This part locks the height of a boat seat: a bolt that slides through a fixed tube into a moving one. Distances are from the post's axis, with the bolt home.
- Moving tube: wall from 26 to 30 mm, 12.2 mm wide holes.
- Fixed tube: wall from 31.5 to 36.5 mm, 12.2 mm hole.
- Plastic housing: a 12.4 mm guide hole from 62 to 65 mm, and a stop face at 39.4 mm.
- Return spring, 12.8 mm inside: acts from 40.5 mm out to the housing at 62 mm, and pushes the bolt home with up to 89 N.
- A lever pulls a 4 mm cross pin at 71 mm. Travel 5.9 mm. The lever's skin begins at 79.5 mm.
- Load: 1,785 N down from the moving tube.
- Salt water, no grease. 15,000 a year.

A turned pin of stainless 316, 12 mm in diameter and 48.8 mm long, does the whole job. It is cut from bright bar, so its running surface comes ready made.

Its nose reaches 25.7 mm from the axis, right through the moving wall. A 0.8 mm chamfer helps it find the hole and leaves 3.5 mm at full diameter: 1,785 / (12 x 3.5) = 42 MPa. Drawn back 5.9 mm, the nose clears the moving tube by 1.6 mm and stays inside the fixed one.

A 9 mm groove takes a standard clip, which serves as both the spring's seat and the stop. The groove is the weakest section. The load tips the pin, so its tail presses on the housing with about 190 N, and 190 x 22.6 / 71.6 gives 60 MPa there, which 316 bears.

The cross hole is reamed 0.03 mm under 4 mm, so that the cross pin holds by its press fit.

CAD program (FreeCAD, mm):

```python
"""Latch. z runs outward along the pin from its nose, which lies 25.7 mm from the post's axis."""

import FreeCAD as App
import Part
from FreeCAD import Vector

LATCH_D = 12
LINK_X = 71
LINK_D = 4
LATCH_NOSE = 25.7
LATCH_TAIL = 74.5
CLIP_X = 39.4
CLIP_D = 9
CLIP_T = 1.1

length, groove, r = LATCH_TAIL - LATCH_NOSE, CLIP_X - LATCH_NOSE, LATCH_D / 2

latch = Part.makeCylinder(r, length)
latch = latch.makeChamfer(0.8, [e for e in latch.Edges if isinstance(e.Curve, Part.Circle)])

clip_groove = Part.makeCylinder(r + 1, CLIP_T + 0.05, Vector(0, 0, groove)).cut(
    Part.makeCylinder(CLIP_D / 2, CLIP_T + 0.05, Vector(0, 0, groove))
)
link_hole = Part.makeCylinder(
    LINK_D / 2 - 0.015,
    2 * LATCH_D,
    Vector(0, -LATCH_D, LINK_X - LATCH_NOSE),
    Vector(0, 1, 0),
)

result = latch.cut(clip_groove).cut(link_hole)
Part.show(result)
```
